- Main beam of a palletizing robot's first arm link; it also carries cables inside.
- Datum: the elbow's axis, at the beam's mid-height. A root plate 220 x 170 mm closes the other end at 830 mm.
- Elbow end: welds to an upright round cup 273 mm across, reaching from 70 mm below mid-height to 62 above.
- The lift motor's top lies 130 mm below mid-height.
- Cable entries: from a side bracket at 755 mm, 10 mm up, 42 mm bore, screws at ±43 and ±28 mm; out on top at 357 mm (46 mm bore, screws at ±36 mm) and at 225 mm; out below at 535 mm, 25 mm aside.
- Loads at the elbow: 2.7 kN down with 1.6 kN m. A crash stop adds up to 17 kN m sideways at the root.
- 60 a year.

A closed section suits this beam, since it carries bending both ways and hides the cables. Stock hollow section of S355, 200 x 120 x 8 mm, is sawn to length, coped to the cup's 136.5 mm radius, and milled for its openings.

It lies flat because the sideways crash is the larger load. In normal lifting the root sees 1.6 + 2.7 x 0.83 = 3.8 kN m, about 21 MPa. In a crash the weakest place is beside the 42 mm bracket hole, at under 90 MPa from the sideways moment alone and about 100 MPa at the section's corner with the lifting load added, before the hole's own stress rise.

The 120 mm height fits within the cup's wall and leaves 70 mm over the lift motor. The lower opening is 50 mm and the upper one at 225 mm is 80 mm. Their edges, like the bracket's, are lined so that leads don't rub. The 8 mm wall is thick enough to tap M6 for the bracket and the conduit fitting.

CAD program (CadQuery, mm):

```python
"""Inner tube. The origin is on the elbow's axis; the tip is coped to the cup."""

import math

import cadquery as cq


def corners(a, b, about=(0, 0)):
    return [(about[0] + i * a, about[1] + j * b) for i in (-1, 1) for j in (-1, 1)]


INNER_LINK = 1100
COLUMN_D = 260
FACE = -COLUMN_D / 2
BLOCK_H = 55
SEAT_H = 30
LIFT_Z = 2170
CARRIAGE_T = 30
CARRIAGE_FACE = FACE - SEAT_H - BLOCK_H - CARRIAGE_T
ROOT_T = 25
INNER_W, INNER_H, INNER_WALL, INNER_Z = 200, 120, 8, 220
INNER_L = INNER_LINK + CARRIAGE_FACE - ROOT_T  # from the root plate to the elbow's axis
INNER_GLAND, INNER_HOLE, INNER_HOLE_D, LIFT_HOLE, LIFT_HOLE_D = 357, 225, 80, (25, 535), 50  # from the elbow's axis
CUP_D = 273
GLAND_LARGE = dict(conduit=54, pitch=36)
CHAIN_H = 35
CHAIN_PITCH = 48
CHAIN_Y, CHAIN_BEND = -80, 9  # first pin; pins in the bend
BRACKET = 50
UPPER_BRACKET_Z = 2400
BRACKET_SCREWS = corners(43, 28)
BRACKET_HOLE = 42

# the chain hangs straight down, turns through 180 degrees and runs straight up to its last pin
CHAIN_TOP_Y = CHAIN_Y - CHAIN_PITCH * sum(
    math.sin(math.radians(180 / CHAIN_BEND * k)) for k in range(1, CHAIN_BEND + 1)
)
UPPER_HANGER_Y = CHAIN_TOP_Y - CHAIN_H / 2
BRACKET_ON_LINK = (UPPER_HANGER_Y + BRACKET / 2 + INNER_LINK, UPPER_BRACKET_Z - LIFT_Z - INNER_Z)


def box_section(plane, w, h, wall, length):
    """A cold-formed hollow section, with an outer corner radius of two walls."""
    outer = cq.Sketch().rect(w, h).vertices().fillet(2 * wall)
    inner = cq.Sketch().rect(w - 2 * wall, h - 2 * wall).vertices().fillet(wall)
    bore = cq.Workplane(plane).placeSketch(inner).extrude(length)
    return cq.Workplane(plane).placeSketch(outer).extrude(length).cut(bore)


def gland_screws(gland, y=0):
    return corners(gland["pitch"], gland["pitch"], (0, y))


def gland_bore(gland):
    return gland["conduit"] - 8


top = INNER_H / 2
upper_face = cq.Workplane("XY", origin=(0, 0, top))
lower_face = cq.Workplane("XY", origin=(0, 0, -top))
side_face = cq.Workplane("YZ", origin=(-INNER_W / 2, 0, 0))

tube = box_section("XZ", INNER_W, INNER_H, INNER_WALL, -INNER_L)
tube = tube.cut(cq.Workplane("XY").circle(CUP_D / 2).extrude(INNER_H / 2, both=True))

tube = (
    tube.copyWorkplane(upper_face)
    .pushPoints([(0, INNER_GLAND)])
    .circle(gland_bore(GLAND_LARGE) / 2)
    .cutBlind(-INNER_WALL)
    .copyWorkplane(upper_face)
    .pushPoints(gland_screws(GLAND_LARGE, INNER_GLAND))
    .circle(6 / 2)
    .cutBlind(-INNER_WALL)
    .copyWorkplane(upper_face)
    .pushPoints([(0, INNER_HOLE)])
    .circle(INNER_HOLE_D / 2)
    .cutBlind(-INNER_WALL)
    # for the lift motor's leads
    .copyWorkplane(lower_face)
    .pushPoints([LIFT_HOLE])
    .circle(LIFT_HOLE_D / 2)
    .cutBlind(INNER_WALL)
    .copyWorkplane(side_face)
    .pushPoints([BRACKET_ON_LINK])
    .circle(BRACKET_HOLE / 2)
    .cutBlind(INNER_WALL)
    .copyWorkplane(side_face)
    .pushPoints(corners(*BRACKET_SCREWS[-1], BRACKET_ON_LINK))
    .circle(6 / 2)
    .cutBlind(INNER_WALL)
)

result = tube
```
